We need the hub on which a glass lifter's cup frame swings left and right about an upright 30 mm kingpin. There is one a machine, 200 a year.

Heights are from the middle of the gap between the two lugs that hold the kingpin; the lugs' faces are at ±40 mm. A thrust washer of 32 × 54 × 1.5 mm lies at each end. Two wrapped bushes, 30 × 34 × 30 mm, run on the pin. Two clevis plates, each from 18 to 37 mm off the middle, are welded round the hub and carry the load.

The pane and frame weigh 8.7 kN together and hang to one side, which gives 2.0 kN m across the pin. The operator swings them ±90° by hand, a few times for each pane, outdoors.

The hub has to hold two bushes as far apart as the gap allows, because their spacing sets their load. It is 76.2 mm long. With both washers that makes 79.2 mm, so 0.8 mm of play remains between the lugs.

The bushes sit flush at the ends, with their centres 46.2 mm apart. Each then takes 2.0 / 0.0462 = 43 kN, or 48 MPa on 30 × 30 mm, which suits slow swinging by hand.

It is turned from thick S355 tube, 50.8 mm outside. The 34 mm seats are each 30 mm deep and leave a wall of 8.4 mm. They are bored after the clevis plates are welded on, since the weld would pull them oval. Between them the bore is 31.75 mm, clear of the pin, and its shoulders stop the bushes. The end faces stand 1 mm proud of the plates, so that only they touch the washers.

The model, in OpenSCAD:

```openscad
// Swing boss. Its lower end is at z = 0, so the middle of the lugs' gap is at z = 38.1.

$fn = 96;

INCH = 25.4;
SWING_BOSS_D = 2 * INCH;
SWING_BOSS_BORE = 1.25 * INCH;
SWING_BOSS_HALF = 38.1;

// A round piece about z, from its half section [diameter, z].
module turned_piece(profile) {
    rotate_extrude()
        polygon([for (p = profile) [p[0] / 2, p[1]]]);
}

// A turned sleeve with lead-ins, and a wider seat at each end.
module bushing(outside, bore, length, seat, seat_depths) {
    turned_piece([
        [seat + 1.6, 0],
        [outside - 1, 0],
        [outside, 0.5],
        [outside, length - 0.5],
        [outside - 1, length],
        [seat + 1.6, length],
        [seat, length - 0.8],
        [seat, length - seat_depths[1]],
        [bore, length - seat_depths[1]],
        [bore, seat_depths[0]],
        [seat, seat_depths[0]],
        [seat, 0.8]
    ]);
}

SWING_SEATS = [34, [30, 30]];

bushing(SWING_BOSS_D, SWING_BOSS_BORE, 2 * SWING_BOSS_HALF, SWING_SEATS[0], SWING_SEATS[1]);
```
